- Closes the left side of a benchtop instrument cabinet that holds mains wiring and motors.
- Datum: y runs to the rear from the instrument's front face, z up from the bench.
- It lies flat on a bare steel frame, which is earthed, with M4 threads at y 97.5 and 423.5, z 55, 475 and 822. The frame has openings up to 295 mm wide.
- In front it meets a plastic shell at y 78; behind, the rear wall's outer face is at y 445. The cabinet's underside is at z 25.
- The roof's underside is at z 860.5. Its side lip hangs outside this cover down to z 832.5, with a 6 mm radius in the corner.
- A bottle holder outside is screwed through to the frame at y 96 and 184, z 350, M4; under 1 kg.
- Spilled buffer; 120 a year.

A flat panel is enough here, because the frame behind it does the stiffening. The widest span without support is 295 mm, which 2 mm steel sheet bridges firmly. It is cut on the laser from DC01 and powder coated against spills.

The panel measures 366.5 by 828.5 mm. In front it stops half a millimetre from the shell. At the top it ends at z 853.5, which is 7 mm under the roof, so it clears the 6 mm radius in the roof's corner. The lip still hangs 21 mm over it, and a spill from the roof runs down outside the joint.

Six 4.5 mm holes take the M4 screws to the frame. Each screw needs a toothed washer under its head, which bites through the powder coat and earths the cover; without it, a loose mains wire could make the cover live. The upper pair lies about 10 mm below the lip, so all can be undone with the roof on. With the bottle holder off as well, the cover then drops 21 mm, of the 25 mm free above the bench, to clear the lip. Two more holes let the bottle holder's screws through, and the frame carries the bottle, not the sheet.

CAD program (FreeCAD, mm):

```python
"""Left cover, drawn flat: x is the brief's y, to the rear, and y is its z, up from the bench. The outer face lies on z = 0."""

import FreeCAD as App
import Part
from FreeCAD import Vector

CLEAR = {2.5: 2.9, 3: 3.4, 4: 4.5, 5: 5.5, 6: 6.6, 10: 11}
BOTTOM = 25
TOP = 858
REAR = 445
PLATE, PLATE_T = 70, 8  # mounting plate
SEAM = PLATE + PLATE_T  # where the shell meets the covers
COVER_T = 2
TOP_R = 6
TAPE_GAP = 2.5
ROOF = TOP + TAPE_GAP
FRAME_Y = (SEAM, REAR - COVER_T)
MID_Y = sum(FRAME_Y) / 2
SIDE_SCREWS = [(MID_Y + s * 163, z) for s in (-1, 1) for z in (55, 475, 822)]
BOTTLE_AT = (-46, 140, 315)
HOLDER_EARS = (-44, 44)
HOLDER_SCREW_Z = 350


def pierce(shape, holes, t):
    """Round holes through sheet on z = 0, from {diameter: places}."""
    drills = [
        Part.makeCylinder(d / 2, t + 2, Vector(x, y, -1))
        for d, places in holes.items()
        for x, y in places
    ]
    return shape.cut(drills)


HOLDER_SCREWS = [(BOTTLE_AT[1] + y, HOLDER_SCREW_Z) for y in HOLDER_EARS]
COVER_Y = (SEAM + 0.5, REAR)
COVER_OUTLINE = (COVER_Y, (BOTTOM, ROOF - TOP_R - 1), 2)  # x span, y span, corner radius
LEFT_HOLES = {CLEAR[4]: SIDE_SCREWS + HOLDER_SCREWS}

(x0, x1), (y0, y1), r = COVER_OUTLINE
cover = Part.makeBox(x1 - x0, y1 - y0, COVER_T, Vector(x0, y0, 0))
corners = [e for e in cover.Edges if e.BoundBox.ZLength > COVER_T / 2]
cover = cover.makeFillet(r, corners)
cover = pierce(cover, LEFT_HOLES, COVER_T)

result = cover
Part.show(result)
```
